This plate holds the middle of a pump diaphragm from the liquid side and passes its pull to a stainless stud, which the liquid must not reach.

Datum: the face on the diaphragm, Z toward the liquid. The stud's 8.5 collar runs from Z −1.3, where it lands on metal, to 2.7. Its head, a hexagon 22 across flats, goes on to 5.2. The diaphragm is 1.5 thick with a bead at radius 7.5, 2.2 wide and 1.2 proud toward this plate. It is free to roll from radius 15.5 outward.

At full stroke the chamber's wall is a sphere of radius 35.3 centred at Z −19.5. A fitter tightens the plate with a 1/2 in spanner to 3.4 N m. At worst the diaphragm pulls with 1.6 kN. Inks, acids and alkalis, 5 to 50 °C; 16,000 a year, two per pump.

Moulding PP round the stud's head keeps the liquid off the steel, with 1.8 of plastic over it, and the hexagonal head takes the torque.

The plate is 41 across, and its edge is rounded to 5 so that the diaphragm rolls on it. It is 7 thick out to the rim, to cover the head. A 12.7 hexagon 6 high takes the spanner. Its corners and the plate's rim both clear the chamber's wall by nearly 2 at full stroke. A 6 mm hole down its middle leaves walls of about 3.3.

The collar sets a 1.3 gap for the diaphragm. A groove 1 deep brings the room at the bead to 2.3 for 2.7 of rubber, a 15% squeeze. Its root is 3.6 wide, so the 2.2 bead can bulge 0.7 each way.

The weak spot is bending outside the head. With the brief's head of 22 I estimate about 20 MPa under full load, groove not counted, where PP endures about 10, so the plate would carry twice what it can. That is 1600 N at radius 18, the middle of the rounded edge, on a lever of 7 from the head's flats: 1600 × 7 / (2π × 11 × 7² / 6). So I ask the stud's designer for a head 30 across flats, still 2.5 thick, and the plate is drawn round that. The lever is then 3 and its root is at radius 15, which brings the stress to 1600 × 3 / (2π × 15 × 7² / 6), about 6 MPa. The groove is still not counted, so the plate goes to an endurance test.

The model, in OpenSCAD:

```openscad
// Outer plate. It squeezes the diaphragm's middle, and the groove under it traps the inner bead, which seals round the stud.

$fn = 96;
eps = 0.01;

DRAFT = 0.6;
GRIP = 1.3;
WAVE_IN = 15.5;
PLATE_EDGE = 5;
EYE_R = 7.5;
EYE_W = 2.2;
EYE_GROOVE = 1;
EYE_ROOM = 0.7;
OUTER_T = 7;
SPANNER = 12.7;  // 1/2 in spanner
HUB_H = 6;
SOCKET_D = 6;
SOCKET_DRAFT = 1;
STUD_D = 5;
STUD_L = 11;
// the head reaches out near the rim, to keep the plate's bending low
COLLAR_D = 8.5;
COLLAR_H = 4;
STUD_HEAD = 30;
STUD_HEAD_H = 2.5;

// Points of a quarter circle that starts at angle from.
function quarter(centre, radius, from, steps = 24) =
    [for (i = [0:steps]) let (a = from + 90 * i / steps) centre + radius * [cos(a), sin(a)]];

// A hexagonal prism with flats facing +x and -x, sized across its flats at the bottom and at the top.
module hex(flats1, flats2, h) {
    rotate([0, 0, 30])
        cylinder(h = h, r1 = flats1 / 2 / cos(30), r2 = flats2 / 2 / cos(30), $fn = 6);
}

// Its collar lands on the inner plate, so the screw's load stays in metal. Its wide head backs the outer plate and takes its torque.
module stud() {
    r = STUD_D / 2;
    collar = COLLAR_D / 2;
    rotate_extrude()
        polygon([
            [0, -STUD_L], [r, -STUD_L], [r, 0], [collar, 0],
            [collar, COLLAR_H - 0.4], [collar + 0.4, COLLAR_H],
            [collar + 0.4, COLLAR_H + eps], [0, COLLAR_H + eps]
        ]);
    translate([0, 0, COLLAR_H])
        rotate([0, 0, 30])
            hex(STUD_HEAD, STUD_HEAD, STUD_HEAD_H);
}

module plate() {
    mouth = EYE_W / 2 + EYE_ROOM + 0.4;
    root = EYE_W / 2 + EYE_ROOM;
    r = WAVE_IN + PLATE_EDGE;
    groove = [
        [EYE_R - mouth, 0], [EYE_R - root, EYE_GROOVE],
        [EYE_R + root, EYE_GROOVE], [EYE_R + mouth, 0]
    ];
    rotate_extrude()
        polygon(concat(
            [[0, 0]],
            groove,
            quarter([r - PLATE_EDGE, PLATE_EDGE], PLATE_EDGE, -90),
            quarter([r - 0.5, OUTER_T - 0.5], 0.5, 0),
            [[0, OUTER_T]]
        ));
}

module spanner_hex() {
    translate([0, 0, OUTER_T - eps])
        hex(SPANNER + 2 * eps * tan(DRAFT), SPANNER - 2 * HUB_H * tan(DRAFT), HUB_H + eps);
}

module socket() {
    translate([0, 0, OUTER_T])
        cylinder(h = HUB_H + eps, r1 = SOCKET_D / 2, r2 = SOCKET_D / 2 + (HUB_H + eps) * tan(SOCKET_DRAFT));
}

difference() {
    union() {
        plate();
        spanner_hex();
    }
    socket();
    translate([0, 0, -GRIP]) stud();
}
```
